A cable reel on a mobile robot needs a light, steady drag so that it does not overrun when the robot stops. A felt ring, 72 mm outside and 56 mm inside, rubs on the turning flange, and this part presses it there. It sits between the felt's back and a fixed steel plate, in a gap of 2.1 mm. The plate's round head is 88 mm in diameter. Screw heads on the flange turn inside a circle of 53.4 mm and come within 2.25 mm of the plate. The press should be about 50 N, which with a friction of 0.3 gives roughly 0.5 N·m. The reel stands in the open. Needed each year: 25.

The gap is only 2.1 mm and its size will vary from reel to reel, so the spring must be soft and flat. A ring of foam does this with no seat or fixing of its own, and it can be glued to the plate and the felt.

It is die cut from 3 mm sheet. In the gap it is squeezed by 0.9 mm, or 30%. The ring has the felt's size, 72 × 56 mm, so it presses the felt evenly, and its bore clears the turning screw heads by 1.3 mm all round. Its area is about 1,610 mm², so 50 N needs a foam that pushes back with 31 kPa at that squeeze.

Foam takes a set with time and stiffens in the cold, so the drag will drift. The ring is cheap to replace, and the drag should be measured on the first reels.

The part in CadQuery (millimetres):

```python
"""Drag cushion."""

import cadquery as cq

DRAG_D, DRAG_BORE, DRAG_T = 72, 56, 3

bore = DRAG_BORE
outside = DRAG_D
t = DRAG_T

result = cq.Workplane("XY").circle(outside / 2).circle(bore / 2).extrude(t)
```
